- Upright shaft that two opposed racks turn, and that carries a tool table. Heights from the unit's base.
- Racks: module 0.8, 20°, reference lines 5.84 either side of the axis, tooth faces from 12.7 to 18.3. They move 9.3 mm for 95°.
- Lower bearing: 9 bore, 3 to 8; the shaft must float and lift out.
- Upper bearing: 17 bore, 29 to 36; pressed on, inner ring clamped from above, shoulder at most 20 across.
- The table's hub reaches down to 33.2 inside that ring. Six M3 screws on a 12 circle end at 27.5; a 2 mm pin at radius 6.5 times the table. At mid-stroke a tooth gap of each rack faces the axis, two of the screws lie in line with the racks' travel, and the pin stands 30° anticlockwise from one of these, seen from above.
- Housing: 18 bore up to 26.5, 26 above.
- A 4 mm tube passes through.
- Loads: 2 N m torque; at a stop, 177 N from each rack, both the same way; 80 N radial at 47 with 2.5 N m tilt.
- 3,000 a year.

The travel fixes the pitch radius: 9.3 mm over 95 degrees is 5.6 mm, so 14 teeth of module 0.8. A profile shift of 0.3 fits the rack distance and exceeds the 0.18 at which undercutting ends.

The shaft is turned from 16MnCr5 and hobbed, the teeth are case-hardened and the journals ground. The teeth end at 18.4, and a neck 9 mm long lets a 25 mm hob run out under the head, whose chamfered edge it clears by 0.2. The collar below lies under the tooth roots.

The neck is 8.6 across with a 5 mm hole. Tilt loads the lower bearing with 136 N, the racks the upper with 131 N: (136 x 21.9 + 131 x 5.1) / 55.3 = 66 MPa in bending.

A 19 mm flange carries the upper inner ring. The 17.01 journal is a press fit; the 8.99 foot slides. The lower tooth ends are chamfered to slip into mesh from above.

The model, in FreeCAD:

```python
"""Pinion. z = 0 is the body's base."""

import math
import FreeCAD as App
import Part
from FreeCAD import Vector

EDGE, LEAD = 0.3, 0.5  # chamfers
DRILL_POINT = 140
UPPER_BORE = 17
UPPER_W = 7
UPPER_Z = 29
LOWER_BORE = 9
LOWER_W = 5
LOWER_Z = 3
UPPER_JOURNAL_D = UPPER_BORE + 0.01  # m5; both rings of this bearing are clamped, and it locates the table
LOWER_JOURNAL_D = LOWER_BORE - 0.01
FLOAT = 0.4
FLANGE_D = 19
CENTRE_D = 5
PIN_IN = 3.5
PIN_DRILL = 4.2
REAM_STOCK = 0.1
TABLE_T = 8
TABLE_TOP = 47
TABLE_Z = TABLE_TOP - TABLE_T
HUB_FIT_L = 2.8
HUB_SHOULDER = UPPER_Z + UPPER_W - TABLE_Z
HUB_END = HUB_SHOULDER - HUB_FIT_L
CLAMP_PCD, CLAMP_SCREWS, CLAMP_M = 12, 6, 3
DRIVE_PIN_D = 2
DRIVE_PIN_R = 6.5
DRIVE_PIN_ANGLE = 30
MODULE, TEETH, SHIFT, PRESSURE_ANGLE, BACKLASH = 0.8, 14, 0.3, 20, 0.08
PITCH_R = MODULE * TEETH / 2
TIP_R, ROOT_R = PITCH_R + MODULE * (SHIFT + 1), PITCH_R + MODULE * (SHIFT - 1.25)
FOOT_Z, TEETH_Z, TOOTH_LEAD = 3.3, (9.5, 18.4), 1
HOB_RUN_OUT = 9
HEAD_CHAMFER = 1.1
HEAD_Z, PINION_TOP = TEETH_Z[1] + HOB_RUN_OUT, TABLE_Z + HUB_END - 0.5  # the top stays short of the table's hub
SEAT_TOP = LOWER_Z + LOWER_W
COLLAR_Z = SEAT_TOP + FLOAT
COLLAR_D, NECK_D = 9.6, 8.6  # under the teeth's roots, so that the hob runs out at both ends
UNDERCUT_W, UNDERCUT_H = 0.8, 0.2  # reliefs at the ground shoulders


def polar(radius, angle):
    return Vector(radius * math.cos(math.radians(angle)), radius * math.sin(math.radians(angle)), 0)


def turned(outline):
    """A solid of revolution about Z, from (diameter, z) corners."""
    points = [Vector(d / 2, 0, z) for d, z in outline]
    face = Part.Face(Part.makePolygon(points + points[:1]))
    return face.revolve(Vector(0, 0, 0), Vector(0, 0, 1), 360)


def tube(outer, inner, start, end):
    return turned([(inner, start), (outer, start), (outer, end), (inner, end)])


def point_length(d):
    return d / 2 / math.tan(math.radians(DRILL_POINT / 2))


def drilling(*steps, mouth=EDGE, pointed=True):
    """The room of a hole from z = 0 downward: (diameter, depth) steps, a chamfered mouth and the drill's point."""
    first, (last, depth) = steps[0][0], steps[-1]
    outline, top = [(0, 0)] + ([(first + 2 * mouth, 0)] if mouth else []), mouth
    for d, bottom in steps:
        outline += [(d, -top), (d, -bottom)]
        top = bottom
    return turned(outline + [(0, -depth - pointed * point_length(last))])


def pin_drill(d):
    return round(d - 2 * REAM_STOCK, 1)


def dowel_hole(d):
    return drilling((d, PIN_IN), (pin_drill(d), PIN_DRILL))


CLAMP_HOLES = [polar(CLAMP_PCD / 2, 360 / CLAMP_SCREWS * k) for k in range(CLAMP_SCREWS)]
DRIVE_PIN = polar(DRIVE_PIN_R, DRIVE_PIN_ANGLE)


def tangent_arc(start, end, tangent):
    """An arc that leaves start along the unit vector tangent."""
    chord = end - start
    direction = chord * (1 / chord.Length)
    middle = start + (tangent + direction) * (chord.Length / (2 * (1 + tangent.dot(direction))))
    return Part.Arc(start, middle, end).toShape()


def pinion_section():
    """Involute teeth, one of them on +y."""
    alpha = math.radians(PRESSURE_ANGLE)
    base_r = PITCH_R * math.cos(alpha)
    half = (MODULE * (math.pi / 2 + 2 * SHIFT * math.tan(alpha)) - BACKLASH) / (2 * PITCH_R) + math.tan(alpha) - alpha

    def flank(r):
        roll = math.acos(min(base_r / r, 1))
        return math.degrees(half - math.tan(roll) + roll)

    radii = [base_r + (TIP_R - base_r) * (k / 5) ** 1.5 for k in range(6)]
    step, foot = 360 / TEETH, flank(base_r) + 1.5
    edges = []
    for k in range(TEETH):
        a = 90 + k * step
        sides = []
        for s in (-1, 1):
            involute = Part.BSplineCurve()
            involute.interpolate([polar(r, a + s * flank(r)) for r in radii])
            fillet = tangent_arc(polar(base_r, a + s * flank(base_r)), polar(ROOT_R, a + s * foot), polar(-1, a + s * flank(base_r)))
            sides.append((involute.toShape(), fillet))
        tip = Part.Arc(*[polar(TIP_R, a + s * flank(TIP_R)) for s in (-1, 0, 1)]).toShape()
        root = Part.Arc(polar(ROOT_R, a + foot), polar(ROOT_R, a + step / 2), polar(ROOT_R, a + step - foot)).toShape()
        edges += [sides[0][1], sides[0][0], tip, sides[1][0], sides[1][1], root]
    return Part.Face(Part.Wire(edges))


pinion = turned([
    (0, FOOT_Z), (LOWER_JOURNAL_D - 2 * LEAD, FOOT_Z), (LOWER_JOURNAL_D, FOOT_Z + LEAD), (LOWER_JOURNAL_D, COLLAR_Z),
    (COLLAR_D, COLLAR_Z), (COLLAR_D, TEETH_Z[1]), (NECK_D, TEETH_Z[1]), (NECK_D, HEAD_Z),
    (FLANGE_D - 2 * HEAD_CHAMFER, HEAD_Z), (FLANGE_D, HEAD_Z + HEAD_CHAMFER), (FLANGE_D, UPPER_Z), (UPPER_JOURNAL_D, UPPER_Z),
    (UPPER_JOURNAL_D, PINION_TOP - EDGE), (UPPER_JOURNAL_D - 2 * EDGE, PINION_TOP), (0, PINION_TOP),
])
for d, z in ((LOWER_BORE, COLLAR_Z - UNDERCUT_W), (UPPER_BORE, UPPER_Z)):
    pinion = pinion.cut(tube(d + 1, d - 2 * UNDERCUT_H, z, z + UNDERCUT_W))

teeth = pinion_section().translated(Vector(0, 0, TEETH_Z[0])).extrude(Vector(0, 0, TEETH_Z[1] - TEETH_Z[0]))
# Lead-in where the teeth slide into mesh
teeth = teeth.cut(turned([(2 * (TIP_R - TOOTH_LEAD), TEETH_Z[0]), (2 * (TIP_R + TOOTH_LEAD), TEETH_Z[0]), (2 * (TIP_R + TOOTH_LEAD), TEETH_Z[0] + 2 * TOOTH_LEAD)]))
pinion = pinion.fuse(teeth).removeSplitter()

pinion = pinion.cut(turned([
    (0, FOOT_Z), (CENTRE_D + 2 * EDGE, FOOT_Z), (CENTRE_D, FOOT_Z + EDGE),
    (CENTRE_D, PINION_TOP - EDGE), (CENTRE_D + 2 * EDGE, PINION_TOP), (0, PINION_TOP),
]))
top = Vector(0, 0, PINION_TOP)
for position in CLAMP_HOLES:
    pinion = pinion.cut(drilling((CLAMP_M, PINION_TOP - HEAD_Z), pointed=False).translated(position + top))
pinion = pinion.cut(dowel_hole(DRIVE_PIN_D).translated(DRIVE_PIN + top))

result = pinion
Part.show(result)
```
